- The left half of a tailplane's elevator.
- Datum: hinge axis at the aeroplane's centre line; x aft, y to the left.
- Hinge: one 3 mm rod runs the whole width. Ribs 3 mm thick carry it at y = 0, 140 and 280.5 mm; the middle one enters the elevator with a lug of 3.5 mm radius.
- The tailplane's rear face is 10 mm ahead of the axis.
- Pushrod: M2 screw 16 mm below the axis; its ball seats at y = 232 mm, from the inboard side.
- Moves 25° up and down.
- At 110 km/h: about 10 N of air load and 0.28 N m about the hinge.
- Sun, dust and propeller wake. Far aft, so it must be light.
- One a year.

The horn pulls with 0.28 / 0.016 = 18 N, and that has to get into a very light body. I print a shell in PA12 powder with 0.8 mm walls and leave more material where forces enter.

The nose has a 7.5 mm radius round the hinge, which leaves 2.5 mm to the tailplane at every angle. From there the flanks run straight to a thin edge 82 mm behind the axis. In span it goes from y = 2 to 278.3 mm, free of the ribs at both ends. The outer rear corner is cut off at a slant, 56 mm along the trailing edge.

A 4 mm slot takes the middle rib's lug, with the nose solid for 2.5 mm on each side of it. The rod's bore is 3.3 mm, so the elevator turns freely. The horn is 3 mm thick and continues inside as a web of the same thickness. Two 6 mm holes in the inboard end let the powder out.

The part in FreeCAD (millimetres):

```python
"""Left elevator. In this program y runs to the right and z up, so the part lies at negative y."""

import math
import FreeCAD as App
import Part
from FreeCAD import Vector

PLY = 3
PRINT_WALL = 0.8
CLEAR_M2 = 2.2
HINGE_SLOT = 4
HINGE_NOTCH = 4.5
BOOM_Y = 295
FITTING_W = 26
TAIL_Y = BOOM_Y - FITTING_W / 2
ELEVATOR_HINGE_Y = 140
ELEVATOR_R = 7.5
ELEVATOR_CHORD = 82
ELEVATOR_ROD = 3
ELEVATOR_Y, ELEVATOR_CORNER = (2, TAIL_Y - PLY - 0.7), 56
ELEVATOR_SERVO_Y = 245
SLIM_FACE, SLIM_REACH = 13, 16
ARM_T = 3
Y = Vector(0, 1, 0)


def way(angle):
    return Vector(math.cos(math.radians(angle)), 0, math.sin(math.radians(angle)))


def teardrop(centre, radius, other, other_radius):
    """Two circles and the tangents between them."""
    a, b = Vector(centre), Vector(other)
    heading = math.degrees(math.atan2((b - a).z, (b - a).x))
    turn = math.degrees(math.acos((radius - other_radius) / (b - a).Length))
    p = [a + way(heading + t) * radius for t in (turn, 180, -turn)]
    q = [b + way(heading + t) * other_radius for t in (-turn, 0, turn)]
    return Part.Face(Part.Wire([
        Part.Arc(*p).toShape(),
        Part.LineSegment(p[2], q[0]).toShape(),
        Part.Arc(*q).toShape(),
        Part.LineSegment(q[2], p[0]).toShape(),
    ]))


def block(x0, x1, y0, y1, z0, z1):
    return Part.makeBox(x1 - x0, y1 - y0, z1 - z0, Vector(x0, y0, z0))


def rod(start, direction, diameter, length):
    return Part.makeCylinder(diameter / 2, length, Vector(start), direction)


ELEVATOR_HORN_Y = ELEVATOR_SERVO_Y - SLIM_FACE


def make_right_elevator():
    """A thin shell with its horn. Its outer rear corner is cut off at a slant."""
    (inner, outer), wall, hinge = ELEVATOR_Y, PRINT_WALL, ELEVATOR_HINGE_Y

    def body(inset):
        profile = teardrop((0, 0, 0), ELEVATOR_R - inset, (ELEVATOR_CHORD - 0.7 - 11 * inset, 0, 0), 0.7)
        corners = [(-10, inner + 3 * inset), (ELEVATOR_CHORD + 1, inner + 3 * inset), (ELEVATOR_CHORD + 1, outer - ELEVATOR_CORNER - 2 * inset),
                   (5, outer - 2 * inset), (-10, outer - 2 * inset)]
        outline = Part.Face(Part.makePolygon([Vector(x, y, -10) for x, y in corners + corners[:1]]))
        return profile.extrude(Y * outer).common(outline.extrude(Vector(0, 0, 20)))

    cavity = body(wall)
    for y, width in ((hinge / 2, 1), (hinge, HINGE_SLOT + 5), (ELEVATOR_HORN_Y + ARM_T / 2, ARM_T)):
        cavity = cavity.cut(block(-10, 14, y - width / 2, y + width / 2, -10, 10))

    horn = teardrop((0, ELEVATOR_HORN_Y, -SLIM_REACH), 3.5, (7, ELEVATOR_HORN_Y, -3), 5).extrude(Y * ARM_T)
    horn = horn.cut(rod((0, ELEVATOR_HORN_Y - 1, -SLIM_REACH), Y, CLEAR_M2, ARM_T + 2))
    elevator = body(0).fuse(horn).removeSplitter()

    elevator = elevator.cut(block(-10, HINGE_NOTCH, hinge - HINGE_SLOT / 2, hinge + HINGE_SLOT / 2, -10, 10))
    elevator = elevator.cut(rod((0, 0, 0), Y, ELEVATOR_ROD + 0.3, outer + 1))
    for x in (12, 24):
        elevator = elevator.cut(rod((x, 0, 0), Y, 6, 8))  # lets the powder out
    return elevator.cut(cavity)


part = make_right_elevator()

result = part.mirror(Vector(0, 0, 0), Y)
Part.show(result)
```
